Please design the right-hand track on which a parts washer's cleaner tank slides out to the front. Measure y rearward from the cabinet's front corners.

The track lies across two 25 mm square steel tubes, centred at y = 40.5 and 397.5. In it runs the foot of the tank's end wall: 1.5 mm sheet, folded 15 mm inward under the tank. The tank's floor is 12 mm above the foot's underside. With the tank home, the wall reaches from y = 57 to 423 and must stop there. The foot itself ends 4 mm short of the wall at both ends.

Full, the tank weighs about 190 N, shared with a second track on the left. It is drawn 200 mm while full, and must not tip when someone leans on its front. Drawn 400 mm, it must lift off. The front panel's inside is at y = 2, the rear cover's at y = 437. Cleaner may drip here. We need 3,000 a year.

Drawn 200 mm, the tank has its middle at y = 40, only 30 mm behind the track's front end at y = 10. Its front is 150 mm ahead of that end, so a push of 190 x 30 / 150 = 38 N would tip it. A hem along the inner edge therefore reaches 9 mm over the foot, with 2.5 mm of free height.

The hem begins 25 mm behind the track's front. At 400 mm of travel the foot has left it, and the tank lifts off.

The outer edge is folded up 12 mm. It guides the tank's wall with 3 mm of play and stiffens the strip between the tubes. A tab folded up at the rear stops the wall at y = 423.

All this comes from one piece of 2 mm DC01, cut by laser, folded and hemmed. It is welded to the tubes and powder coated with them against drips.

The model, in OpenSCAD:

```openscad
// Tank runner right. A track for the tank's foot: guided outside, held down by the hem inside, and closed at the rear by a tab. Origin: on top of the tubes, midway across the track and halfway along the tank when it is home; y = 0 here is y = 240 in the brief.

$fn = 96;

STAY_SHEET = 2;  // thickness of the track's sheet
TANK_Y = 240;
TANK_W = 360;
TANK_LAND = 3;
RUNNER_W = 25;
RUNNER_H = 12;
RUNNER_FRONT = 10;
RUNNER_LIP = 10;  // a hem over the tank's foot
RUNNER_MOUTH = 25;  // the hem begins so far in, and the foot is set down before it

x = RUNNER_W / 2 - 2 * STAY_SHEET;
front = RUNNER_FRONT - TANK_Y;
rear = TANK_W / 2 + TANK_LAND - STAY_SHEET;
mouth = front + RUNNER_MOUTH;
end = rear - 2 * STAY_SHEET;

// Section of a bend that runs on to +x and up, from a strip of the floor; height is 2 t for a right angle, 4 t for a hem.
module fold(t, height) {
    translate([-t, 0]) square(t);
    translate([0, 2 * t]) intersection() {
        difference() {
            circle(2 * t);
            circle(t);
        }
        translate([0, -2 * t]) square([2 * t, height]);
    }
}

// Section of a square flange, depth high outside.
module flange(t, depth) {
    fold(t, 2 * t);
    translate([t, 2 * t]) square([t, depth - 2 * t]);
}

// Section of a hem, folded back over the floor.
module hem(t, lip) {
    fold(t, 4 * t);
    translate([-lip, 3 * t]) square([lip, t]);
}

union() {
    // floor
    translate([-x, front, 0]) cube([2 * x, rear - front, STAY_SHEET]);

    // outer guide
    translate([x, end, 0]) rotate([90, 0, 0])
        linear_extrude(end - front) flange(STAY_SHEET, RUNNER_H);

    // hem over the foot
    translate([-x, mouth, 0]) rotate([90, 0, 180])
        linear_extrude(end - mouth) hem(STAY_SHEET, RUNNER_LIP);

    // rear tab
    translate([-x, rear, 0]) rotate([90, 0, 90])
        linear_extrude(2 * x) flange(STAY_SHEET, RUNNER_H);
}
```
